A drone's cargo hangs from two flat rails that run crosswise between two round tubes of the landing gear. One clamp joins each rail end to a tube.
- Tube: 16 mm outside, 1.5 mm wall, at right angles to the rail. The clamp is slid on from the tube's end.
- Rail: 16 mm wide and 8 mm thick. Its underside lies 7 mm below the tube's axis, and its end stops 15.7 mm short of that axis. An M4 thread runs through it 27.7 mm from the axis.
- Load: 200 N downward per clamp, from the cargo at full thrust.
- The clamp must not creep along the tube, and the rail's screw must be reached from below.
- 160 a year.

The rail rests on a foot, so the cargo presses it down onto metal and the screw mainly keeps it there. The foot is 5 mm thick and as wide as the rail, 16 mm, and reaches 38.7 mm in from the tube's axis. One M4 screw comes up through it into the rail.

As the rail sags, it presses on the foot's inner end, about 30 mm from the ring. There the 16 x 5 mm section sees 200 x 30 = 6,000 N·mm over 67 mm³, or 90 MPa. That is about a third of the yield of 6061-T6.

Round the tube there is a closed ring, 22 mm outside, bored to 16.1 so that it slides on. An M4 set screw from below bites on the tube and stops it creeping, which saves a slit and ears.

Profile and bore are milled from a block in one set-up, and the clamp is faced to width afterwards.

CAD program (CadQuery, mm):

```python
"""Rail clamp."""

import math
import cadquery as cq

SKID_X = 391
SKID_Z = -637
SHEET = 2
LOWER_Z = -29
BELLY_Z = LOWER_Z - SHEET
LEG_X = 129
LEG_Y = 197
SKID_CORNER = 597
CLIP_AT = 120
CLIP_EAR = 4
CLIP_EYE = 25
CLIP_EYE_AT = 14
CLIP_GAP = 1.5
BRACE_D = 16
BRACE_TONGUE = 8
RAIL_W = 16
RAIL_BOLT_X = 160
RAIL_DROP = 7
RAIL_FOOT_X = 149
RAIL_FOOT_T = 5
LEG_DROP = math.hypot(SKID_X - LEG_X, BELLY_Z - SKID_Z)
LEG_SPLAY = math.atan2(SKID_X - LEG_X, BELLY_Z - SKID_Z)
LEG_RAKE = math.atan2(SKID_CORNER - LEG_Y, LEG_DROP)
EYE_DROP = CLIP_EYE * math.sin(LEG_RAKE) + (CLIP_AT + CLIP_EYE_AT) * math.cos(LEG_RAKE)
EYE_OUT = CLIP_GAP / 2 + CLIP_EAR + BRACE_TONGUE / 2
BRACE_X = LEG_X + EYE_DROP * math.sin(LEG_SPLAY) + EYE_OUT * math.cos(LEG_SPLAY)
CLEAR = {3: 3.4, 4: 4.5, 5: 5.5, 6: 6.6}

RAIL_CLAMP_R = BRACE_D / 2 + 3
FOOT_Z = -RAIL_DROP - RAIL_FOOT_T

foot = cq.Workplane("XY", origin=(RAIL_FOOT_X - BRACE_X, 0, FOOT_Z)).box(
    BRACE_X - RAIL_FOOT_X + 5, RAIL_W, RAIL_FOOT_T, centered=(False, True, False)
)
bore = cq.Workplane("XZ", origin=(0, RAIL_W / 2, 0)).circle(BRACE_D / 2 + 0.05).extrude(RAIL_W)
rail_clamp_hole = (
    cq.Workplane("XY", origin=(RAIL_BOLT_X - BRACE_X, 0, FOOT_Z)).circle(CLEAR[4] / 2).extrude(RAIL_FOOT_T)
)
rail_clamp_set = cq.Workplane("XY", origin=(0, 0, FOOT_Z)).circle(4 / 2).extrude(RAIL_FOOT_T)

clamp = (
    cq.Workplane("XZ", origin=(0, RAIL_W / 2, 0))
    .circle(RAIL_CLAMP_R)
    .extrude(RAIL_W)
    .union(foot)
    # The inside corners between ring and foot, where a cutter leaves its radius.
    .edges(cq.selectors.BoxSelector((-RAIL_CLAMP_R, -1, -RAIL_CLAMP_R), (RAIL_CLAMP_R, 1, -1)))
    .fillet(2.6)
    .cut(bore)
    .cut(rail_clamp_hole)
    .cut(rail_clamp_set)
)

result = clamp
```
